This piece turns with a pan servo and carries the tilt servo of a webcam mount. Take the origin on the pan axis, on top of the pan servo's horn: a 20 mm disc with a 6 mm pilot and M3 holes on a 14 mm circle. The tilt servo lies on its side with its output towards +x, its flange seated at x 15.5 and its axis at y 31, z 17. Its body, 40 mm long in y and 20 mm high, is centred at y 20 and reaches 28 mm inboard of the flange. The four flange holes lie on 48 × 10 mm about that centre. The webcam's lead has to be held underneath. Either servo can stall at 0.34 N m; the load beyond the tilt servo is 75 g. 200 a year.

One sheet can reach both servos: a level base on the horn, and two tabs bent up at the right for the flange. I use 2 mm 5052 aluminium, laser-cut, bent and powder-coated.

The tabs stand either side of a 41 mm gap for the servo's 40 mm body. A tilt stall puts only 340 / 48 = 7 N on each. The body's underside is at z 7, so it clears the horn screws' heads, which end at 4.4 mm.

The base is 40 × 60 mm, with a 6.4 mm hole for the pilot. Five slots, 3.6 mm wide, run across it. The first takes the two horn screws, and a cable tie through the third and fourth holds the webcam's lead. Beside the gap the slots leave only 2.2 mm of sheet, so a 12 mm lip along the left edge stiffens the base.

The model, in CadQuery:

```python
"""Cradle. A slotted base with a stiffening lip on the left and two tabs for the tilt servo's flange."""

import cadquery as cq

M3_HOLE = 3.4
SHEET_T, BEND_R = 2, 2
PILOT_PLAY = 0.4
SERVO_L = 40
SERVO_OFFSET = 11
SERVO_HOLES = [(x, y - SERVO_OFFSET) for y in (-24, 24) for x in (-5, 5)]
HORN_PILOT = 6
HORN_PCD = 14
SERVO_PLAY = 0.5
CRADLE_LEFT, CRADLE_RIGHT, CRADLE_MID, CRADLE_L, CRADLE_CORNER = -24.5, 15.5, 20, 60, 2
CRADLE_LIP_H, CRADLE_TAB_H, CRADLE_EDGE = 12, 27, 11
CRADLE_SLOTS, SLOT_W, SLOT_FROM = [CRADLE_MID + y for y in (-20, -6.7, 0, 6.7, 20)], 3.6, -16.2
TILT_Y, TILT_H = CRADLE_MID + SERVO_OFFSET, 17

gap = SERVO_L / 2 + SERVO_PLAY

section = [
    (CRADLE_LEFT, CRADLE_LIP_H),
    (CRADLE_LEFT, 0),
    (CRADLE_RIGHT, 0),
    (CRADLE_RIGHT, CRADLE_TAB_H),
    (CRADLE_RIGHT - SHEET_T, CRADLE_TAB_H),
    (CRADLE_RIGHT - SHEET_T, SHEET_T),
    (CRADLE_LEFT + SHEET_T, SHEET_T),
    (CRADLE_LEFT + SHEET_T, CRADLE_LIP_H),
]
cradle = (
    cq.Workplane("XZ", origin=(0, CRADLE_MID, 0))
    .polyline(section)
    .close()
    .extrude(CRADLE_L / 2, both=True)
)
cradle = cradle.edges("|Y").edges(">>Z[1]").fillet(BEND_R)
cradle = cradle.edges("|Y").edges("<Z").fillet(BEND_R + SHEET_T)

opening = cq.Workplane("XY", origin=(CRADLE_EDGE, CRADLE_MID, 0)).box(
    CRADLE_RIGHT - CRADLE_EDGE, 2 * gap, CRADLE_TAB_H, centered=(False, True, False)
)
cradle = cradle.cut(opening)
cradle = (
    cradle.edges("|X")
    .filter(lambda e: e.Center().z > CRADLE_LIP_H - 0.1)
    .fillet(CRADLE_CORNER)
)

slots = (
    cq.Workplane("XY")
    .pushPoints([((SLOT_FROM + HORN_PCD / 2) / 2, y) for y in CRADLE_SLOTS])
    .slot2D(HORN_PCD / 2 - SLOT_FROM + SLOT_W, SLOT_W)
    .extrude(SHEET_T)
)
pilot = cq.Workplane("XY").circle((HORN_PILOT + PILOT_PLAY) / 2).extrude(SHEET_T)
servo_holes = (
    cq.Workplane("YZ")
    .pushPoints([(TILT_Y + y, TILT_H + x) for x, y in SERVO_HOLES])
    .circle(M3_HOLE / 2)
    .extrude(CRADLE_RIGHT)
)

result = cradle.cut(slots).cut(pilot).cut(servo_holes)
```
